A full-stroke ratchet stops crimping pliers from reopening before the crimp is done. Its teeth are on a link that turns about a knee pin; the pawl sits in the handle, 21.8 mm from that pin.

- Pivot: a 4.4 mm spacer between plates 6.2 mm apart.
- Teeth: 13 at 4.85°, tips at 17.9 mm radius and roots at 17.4 mm, 6 mm wide. At both ends of the row the rim drops to about 16.4 mm or less.
- The pawl must trail over the teeth in either direction, lock if the motion reverses between the ends, and flip only beyond the row.
- A tension spring centres it: 0.45 mm wire, 4 mm outside, from a stud 20 mm behind the pivot, directly away from the knee.
- A fingertip beside the handle must be able to lift it out.
- Worst load on the nose: 2 kN.
- Greased. 20,000 a year.

The pivot is 4.4 mm from the tooth roots and some 5.4 mm or more from the low rim. A square nose 4.7 mm long therefore can't swing through the teeth, yet its corners, 4.9 mm out, pass freely beyond them. It leans one way or the other, trails, and wedges when the link turns back.

The nose is 3 mm wide with 0.3 mm corner radii. Nose and hub are 6 mm thick to use the teeth's full width, and leave 0.2 mm between the plates without washers. The hub is 7.2 mm in diameter and clears the tooth tips by 0.3 mm. Its 4.5 mm bore runs on the spacer.

Opposite the nose, a 2 mm thick lug has a 1.5 mm eye for the spring's loop. An arm 2.2 mm wide and 3 mm thick reaches out 11.6 mm as the finger tab. With three thicknesses in so small a part, metal injection moulding suits it: 42CrMo4, hardened to about 50 HRC against wear and the 2 kN load.

The part in CadQuery (millimetres):

```python
"""Pawl."""

from math import atan2, cos, degrees, hypot, radians, sin
import cadquery as cq


def polar(start, length, angle):
    return start[0] + length * cos(radians(angle)), start[1] + length * sin(radians(angle))


LEAF_T, LUG_T = 3, 2
SLIP = 0.1
SHOULDER_RIVET = (4.4, 3, 4.5)
PIVOT = (0, 0)
TOOTH_R = 0.3
NOSE_L = 4.7
NOSE_W = 3
HUB_D = 7.2
TAB_L = 10.5
TAB_W = 2.2
TAB_ANGLE = 59
PAWL_BIAS = -2  # the free pawl leans to the opening side, where it drags less, but so little that the first tooth still tips it over
PAWL_EYE = polar(PIVOT, 5.6, -PAWL_BIAS)
PAWL_EYE_D = 1.5
LUG_W = 3.6
PAWL_HOLES = [(PIVOT, SHOULDER_RIVET[0] + SLIP), (PAWL_EYE, PAWL_EYE_D)]

# hub and nose are as wide as the link
nose = (
    cq.Workplane("XY")
    .box(NOSE_L, NOSE_W, 2 * LEAF_T)
    .edges("|Z")
    .fillet(TOOTH_R)
    .translate((-NOSE_L / 2, 0, 0))
)
pawl = cq.Workplane("XY").circle(HUB_D / 2).extrude(LEAF_T, both=True).union(nose)

for end, width, thick in ((polar(PIVOT, TAB_L, TAB_ANGLE), TAB_W, LEAF_T), (PAWL_EYE, LUG_W, LUG_T)):
    arm = (
        cq.Workplane("XY")
        .center(end[0] / 2, end[1] / 2)
        .slot2D(hypot(*end) + width, width, degrees(atan2(end[1], end[0])))
        .extrude(thick / 2, both=True)
    )
    pawl = pawl.union(arm)

for at, d in PAWL_HOLES:
    pawl = pawl.cut(cq.Workplane("XY").center(*at).circle(d / 2).extrude(LEAF_T, both=True))

result = pawl
```
